To aim the interferometer of a wafer stage, a plate 84 mm wide tilts and swings by ±0.5° over a fixed base, which is the part wanted here, 20 a year. From the middle of its seat (x along the beams, z up), the seat has M4 threads at x ±61, y ±52, and M6 heads at x -34 and 30, y ±56 that should stay reachable. The plate's underside is at z 11; it pivots on an 8 mm ball centred at (65, -28, 8) over a 9 mm cone seat backed at z 1.5, rests on another whose top is at (65, 28, 11), is drawn down by a sprung M4 screw at (65, 0), and is lifted at (-103.5, 0) by a spring 10 mm wide and 10 mm long, beneath a bridge with a 26 x 52 mm foot at z 8, screwed from below into its M3 threads at x -110.5 and -96.5, y ±18.

All the plate's supports must keep their places, so one flat piece holds them. It is milled from 6061-T6, 8 mm thick, and anodised.

The cone seat gets a pocket 9.1 mm across and 6.5 mm deep. The second ball sits in one of 8.1 mm, 5 mm deep, and stands 3 mm proud, which is the gap under the plate. The lifting spring reaches 7 mm below the base's top and stands on a 1 mm floor.

The hole for the M4 screw is 5.5 mm wide. A swing of 0.5° about the ball moves the screw 28 x 0.0089 = 0.25 mm, and it has 0.75 mm on each side.

Ears 126 mm wide carry the fixing screws outside the plate, where a key reaches them. Between the ears the base narrows to 84 mm and leaves the M6 heads open. A nose 52 mm wide carries the bridge, whose screw heads are sunk from below.

The model, in CadQuery:

```python
"""Mount base."""

from math import sqrt
import cadquery as cq

BOTH = (-1, 1)

METRIC = {3: (0.5, 3.4, 6.2, 5.5, 2.5), 4: (0.7, 4.5, 8.2, 7, 3), 5: (0.8, 5.5, 10, 8.5, 4),
          6: (1, 6.6, 11, 10, 5), 8: (1.25, 9, 14, 13, 6)}
GLUE = 0.1
CONE_D = 9
CONE_APEX = 0.8
CASE_W = 84
BASE_T = 8
AIM_GAP = 3
EAR_X, EAR_L, EAR_W = (-61, 55), 41, 126
NOSE_X = -103.5
BRIDGE_L = 26
BRIDGE_W = 52
EAR_HOLES = [(s * 61, t * 52) for s in BOTH for t in BOTH]
BRIDGE_HOLES = [(NOSE_X + t * 7, s * 18) for s in BOTH for t in BOTH]
BALL_D, BALL_X, BALL_Y = 8, 65, 28  # one ball between two cones, one under a flat
PITCH_SPRING = (10, 1.1, 10, 17, 4.5)


def rounded_plate(length, width, radius, x):
    """Plate with rounded corners, centred on x and standing on z = 0."""
    return (
        cq.Workplane("XY")
        .box(length, width, BASE_T, centered=(True, True, False))
        .edges("|Z")
        .fillet(radius)
        .translate((x, 0, 0))
    )


base = cq.Workplane("XY").box(EAR_X[1] - EAR_X[0], CASE_W, BASE_T, centered=(True, True, False))
for x in EAR_X:
    base = base.union(rounded_plate(EAR_L, EAR_W, 14, x))
base = base.union(rounded_plate(2 * BRIDGE_L, BRIDGE_W, 6, NOSE_X + BRIDGE_L / 2))

# inner corners, where the ears meet the middle and the nose under the bridge
base = (
    base.edges("|Z")
    .filter(lambda e: e.Center().x > NOSE_X and round(2 * abs(e.Center().y)) in (CASE_W, BRIDGE_W))
    .fillet(6)
)

# clearance holes, counterbored for the heads
base = (
    base.faces(">Z").workplane(origin=(0, 0, 0))
    .pushPoints(EAR_HOLES)
    .cboreHole(METRIC[4][1], METRIC[4][2], 4.2)
)
base = (
    base.faces("<Z").workplane(origin=(0, 0, 0))
    .pushPoints(BRIDGE_HOLES)
    .cboreHole(METRIC[3][1], METRIC[3][2], 3.5)
)
base = base.faces(">Z").workplane(origin=(0, 0, 0)).pushPoints([(BALL_X, 0)]).hole(METRIC[5][1])

# blind seats for the pitch spring, the pivot cone and the ball under the flat
for point, d, depth in (
    ((NOSE_X, 0), PITCH_SPRING[0] + 0.5, PITCH_SPRING[2] - AIM_GAP),
    ((BALL_X, -BALL_Y), CONE_D + GLUE, CONE_APEX + BALL_D / sqrt(2)),
    ((BALL_X, BALL_Y), BALL_D + GLUE, BALL_D / 2 + 1),
):
    base = base.faces(">Z").workplane(origin=(0, 0, 0)).pushPoints([point]).hole(d, depth)

result = base
```
